- Closes the back of a pump casing, holds the shaft seal's fixed seat and centres the casing on the motor bracket. The impeller's neck has only 0.25 mm of radial clearance.
- Datum: shaft axis and the bracket's front face, which has a 164 mm recess 4.5 mm deep.
- Casing: joint face 4 mm ahead; bore 176 mm for 19 mm, then 164 mm. An O-ring, 170 × 3.55 mm, seals the 176 mm bore.
- Six M10 bolts on 218 mm pass from bracket to casing.
- Impeller: its back comes to 38 mm ahead, its 42 mm hub to 26 mm.
- Seal on the 25 mm shaft: 40 mm seat ending 14 mm behind; rotating head 39 mm across.
- A 46 mm slinger turns from 22 mm behind.
- Water at 70 °C and 10 bar pushes rearward with π/4 × 176² × 1 = 24 kN.
- Yearly need: 5,000.

This cover has three jobs: hold 24 kN, seat the seal and keep casing and bracket in line. A sand casting in iron gives the dished shape with thick sections where the load is; the seats are turned.

- **Rim:** 4 mm thick and lugged like its neighbours. It is clamped iron on iron, so the O-ring's softness cannot tilt the shaft.
- **Spigots:** 175.98 mm toward the casing and 163.98 mm toward the bracket. The 0.02 mm of nominal play protects the neck's clearance.
- **O-ring groove:** 170.5 mm in diameter. It leaves 2.75 mm for the 3.55 mm cord, a squeeze of 22%.
- **Dish:** the pressure wall is 11 mm thick and stops 2 mm or more short of the impeller.
- **Seal chamber:** a cone that widens to about 70 mm at the impeller, so air can climb out of it. A 50 mm bore clears the rotating head.
- **Seat:** the 40 mm bore ends at a 33 mm hole. The shoulder between them backs the seat, and the hole clears the shaft by 4 mm.

The model, in FreeCAD:

```python
"""Back cover."""

import FreeCAD as App
import Part
from FreeCAD import Vector
from math import acos, cos, degrees, radians, sin, tan

DRAFT = 1.2
LEAD = 2
LEAD_SLOPE = tan(radians(20))
SPIGOT_PLAY = 0.02  # on the diameter, at both spigots
EDGE_BREAK, BEVEL = 0.5, 1  # cut on round rims; cast on lugged outlines, where it runs on through the stock
CASING_BACK = 44
RING_R = 101.5
LUG_R = 13
LUG_FILLET = 10
JOINT_CIRCLE = 218
JOINT_BOLTS = 6
COVER_BORE = 176
HUB_TO = 22
SEAT_D = 40
SEAL_ROOM = 50
SEAL_L = 40
SEAT_L = 8
COVER_RIM_T, COVER_SPIGOT, COVER_NOSE, COVER_DEPTH, COVER_FLOOR, COVER_BACK, COVER_HOLE, REGISTER_D, REGISTER_L = 4, 18, 163, 36, 11, 19, 33, 164, 4
O_GROOVE = (170.5, 4.8)
O_RING_AT = -13
BRACKET_AT = CASING_BACK + COVER_RIM_T  # the casing bolts clamp the cover's rim, iron on iron
SEAT_FLOOR = HUB_TO + SEAL_L - BRACKET_AT
SEAT_MOUTH = SEAT_FLOOR - SEAT_L + 1


def polar(r, angle, z=0):
    return Vector(r * cos(radians(angle)), r * sin(radians(angle)), z)


def ring_of(r, count=4, start=45):
    return [polar(r, start + 360 * k / count) for k in range(count)]


def outline(corners):
    """A closed face in the XZ plane through corners (a, b) or (a, b, radius)."""
    points = [Vector(c[0], 0, c[1]) for c in corners]
    edges, ends = [], []
    for i, corner in enumerate(corners):
        p = points[i]
        if len(corner) == 2:
            ends.append((p, p))
            continue
        radius = corner[2]
        u = (points[i - 1] - p).normalize()
        v = (points[(i + 1) % len(points)] - p).normalize()
        half = u.getAngle(v) / 2
        start, end = p + u * (radius / tan(half)), p + v * (radius / tan(half))
        middle = p + (u + v).normalize() * (radius / sin(half) - radius)
        ends.append((start, end))
        edges.append((i, Part.Arc(start, middle, end).toShape()))
    arcs = dict(edges)
    path = []
    for i in range(len(corners)):
        if i in arcs:
            path.append(arcs[i])
        path.append(Part.makeLine(ends[i][1], ends[(i + 1) % len(ends)][0]))
    return Part.Face(Part.Wire(path))


def joint_outline(inset, z):
    """The lugged ring that casing, cover and bracket share, drawn in by inset."""
    lug_at, fillet_at = JOINT_CIRCLE / 2, RING_R + LUG_FILLET
    reach = LUG_R + LUG_FILLET
    spread = degrees(acos((lug_at**2 + fillet_at**2 - reach**2) / (2 * lug_at * fillet_at)))
    pitch = 360 / JOINT_BOLTS
    ring, lug, hollow = RING_R - inset, LUG_R - inset, LUG_FILLET + inset
    edges = []
    for k in range(JOINT_BOLTS):
        angle = k * pitch
        centre = polar(lug_at, angle, z)
        sides = []
        for side in (angle - spread, angle + spread):
            middle = polar(fillet_at, side, z)
            to_lug = (centre - middle).normalize()
            to_ring = polar(-1, side)
            sides.append((polar(ring, side, z),
                          middle + (to_lug + to_ring).normalize() * hollow,
                          centre - to_lug * lug))
        (a, b, c), (f, e, d) = sides
        edges += [
            Part.Arc(a, b, c).toShape(),
            Part.Arc(c, polar(lug_at + lug, angle, z), d).toShape(),
            Part.Arc(d, e, f).toShape(),
            Part.Arc(f, polar(ring, angle + pitch / 2, z), polar(ring, angle + pitch - spread, z)).toShape(),
        ]
    return Part.Wire(edges)


def joint_plate(height, bevel):
    """The lugged ring, drafted down from z = 0, with a bevel at both ends."""
    slope = tan(radians(DRAFT))
    return Part.makeLoft([
        joint_outline(bevel, 0),
        joint_outline(bevel * slope, -bevel),
        joint_outline((height - bevel) * slope, bevel - height),
        joint_outline(height * slope + bevel, -height),
    ], True, True)


JOINT_HOLES = ring_of(JOINT_CIRCLE / 2, JOINT_BOLTS, 0)

register, spigot, nose = (REGISTER_D - SPIGOT_PLAY) / 2, (COVER_BORE - SPIGOT_PLAY) / 2, COVER_NOSE / 2
floor, step = COVER_FLOOR - COVER_DEPTH, -COVER_RIM_T - COVER_SPIGOT
groove_r = O_GROOVE[0] / 2
groove_from, groove_to = O_RING_AT - O_GROOVE[1] / 2, O_RING_AT + O_GROOVE[1] / 2

body = outline([
    (SEAL_ROOM / 2, -BEVEL), (28, -BEVEL, 3), (35, -COVER_DEPTH, 4),
    # nose and spigot, with their leads and the O-ring's groove
    (nose - LEAD * LEAD_SLOPE, -COVER_DEPTH), (nose, LEAD - COVER_DEPTH), (nose, step),
    (spigot - LEAD * LEAD_SLOPE, step), (spigot, step + LEAD),
    (spigot, groove_from), (groove_r, groove_from), (groove_r, groove_to), (spigot, groove_to),
    (spigot, -COVER_RIM_T), (register, -COVER_RIM_T),
    # register
    (register, REGISTER_L - EDGE_BREAK), (register - EDGE_BREAK, REGISTER_L), (75.5, REGISTER_L),
    (73, floor, 6), (41, floor, 8), (30, COVER_BACK, 3),
    # shaft hole, seal seat and seal room
    (COVER_HOLE / 2, COVER_BACK), (COVER_HOLE / 2, SEAT_FLOOR), (SEAT_D / 2, SEAT_FLOOR),
    (SEAT_D / 2, SEAT_MOUTH + 1), (SEAT_D / 2 + 1, SEAT_MOUTH), (SEAL_ROOM / 2, SEAT_MOUTH),
]).revolve(Vector(0, 0, 0), Vector(0, 0, 1), 360)

plate = joint_plate(COVER_RIM_T, BEVEL)
plate = plate.cut(Part.makeCylinder(80, COVER_RIM_T + 2, Vector(0, 0, -COVER_RIM_T - 1)))

cover = body.fuse(plate).removeSplitter()
holes = [Part.makeCylinder(5.5, COVER_RIM_T + 2, p + Vector(0, 0, -COVER_RIM_T - 1)) for p in JOINT_HOLES]
cover = cover.cut(holes)

result = cover
Part.show(result)
```
